We need a guide that keeps a pump's outlet valve on its axis, ends its lift and holds its spring, while letting the water past. The datum is the floor of the 24 mm bore in the pump head where it sits; measure back toward the valve seat.

A 12 mm outlet gallery crosses the bore at 11.5 mm. The valve seat's face is at 46 mm, and the guide must not touch it. With the valve shut, its 5.75 mm stem ends at 10 mm, its 10.5 mm stop shoulder stands at 27 mm and its 14 mm head begins at 42.5 mm. The lift is 2.5 mm. The spring, 13.9 mm outside, starts at 42.5 mm and needs 18 mm of length; it presses with about 17 N.

Peak flow is 0.5 L/s, at a steady 1,100 bar all round the guide. The valve cycles 20 times a second. Make 900 a year.

A steel stem slides here in water, so the guide is phosphor bronze, turned from bar. Pressure is equal all round, which leaves only the valve's knocks to carry.

It is 45.7 mm long, 0.3 mm short of the seat, and the spring holds it against the head's floor. A skirt of 23.9 mm, 8 mm long, centres it. The inner floor stands at 24.5 mm, which gives the spring its 18 mm and stops the valve after 2.5 mm.

Water leaves the 16.5 mm inside through four 7 mm windows, 154 mm² in all. It then runs along a 20 mm waist, where the gap to the bore is 138 mm². At the gallery the guide narrows to 14 mm, to leave the crossing open.

The stem runs in a 6 mm bore. A 3 mm cross hole near its end, always clear of the stem, lets water in and out behind it.

CAD program (OpenSCAD, mm):

```openscad
/*
Valve guide. z = 0 is its end at the valve seat, 45.7 mm from the bore's floor, and z runs toward that floor.

SEAT_END, CHAMBER_END, POPPET_Y, GUIDE_Y and GUIDE_FLOOR are places along the pump, which has the bore's floor at 444.
*/

$fn = 96;

SEAT_END = 394;
CHAMBER_END = 444;
CHAMBER = 24;
NOSE = 4;
POPPET_Y = SEAT_END + NOSE - 2;
OUTLET_SPRING = [13.9, 1.4, 18, 23];
POPPET_HEAD = 5.5;
POPPET_STEM = 6;

GUIDE_Y = SEAT_END + NOSE + 0.3;  // clear of the seat; its spring holds it back
GUIDE_FLOOR = POPPET_Y + POPPET_HEAD + OUTLET_SPRING[2];
GUIDE_WINDOWS = [[7, 13, 0], [7, 13, 90], [3, 42, 0]];  // diameter, z, angle about z; the last vents the stem

module guide() {
    r_flange = (CHAMBER - 0.1) / 2;
    r_body = 20 / 2;
    r_neck = 14 / 2;
    r_bore = 16.5 / 2;
    r_stem = POPPET_STEM / 2;
    flange = 8;
    floor_z = GUIDE_FLOOR - GUIDE_Y;
    shoulder = floor_z + 4;
    top = CHAMBER_END - GUIDE_Y;
    c = 0.3;

    rotate_extrude()
        polygon([
            [r_bore, 0],
            [r_flange - c, 0],
            [r_flange, c],
            [r_flange, flange - c],
            [r_flange - c, flange],
            [r_body, flange],
            [r_body, shoulder - c],
            [r_body - c, shoulder],
            [r_neck, shoulder],
            [r_neck, top - c],
            [r_neck - c, top],
            [r_stem, top],
            [r_stem, floor_z],
            [r_bore, floor_z]
        ]);
}

difference() {
    guide();

    for (w = GUIDE_WINDOWS)
        translate([0, 0, w[1]])
            rotate([0, 90, w[2]])
                cylinder(d = w[0], h = CHAMBER, center = true);
}
```
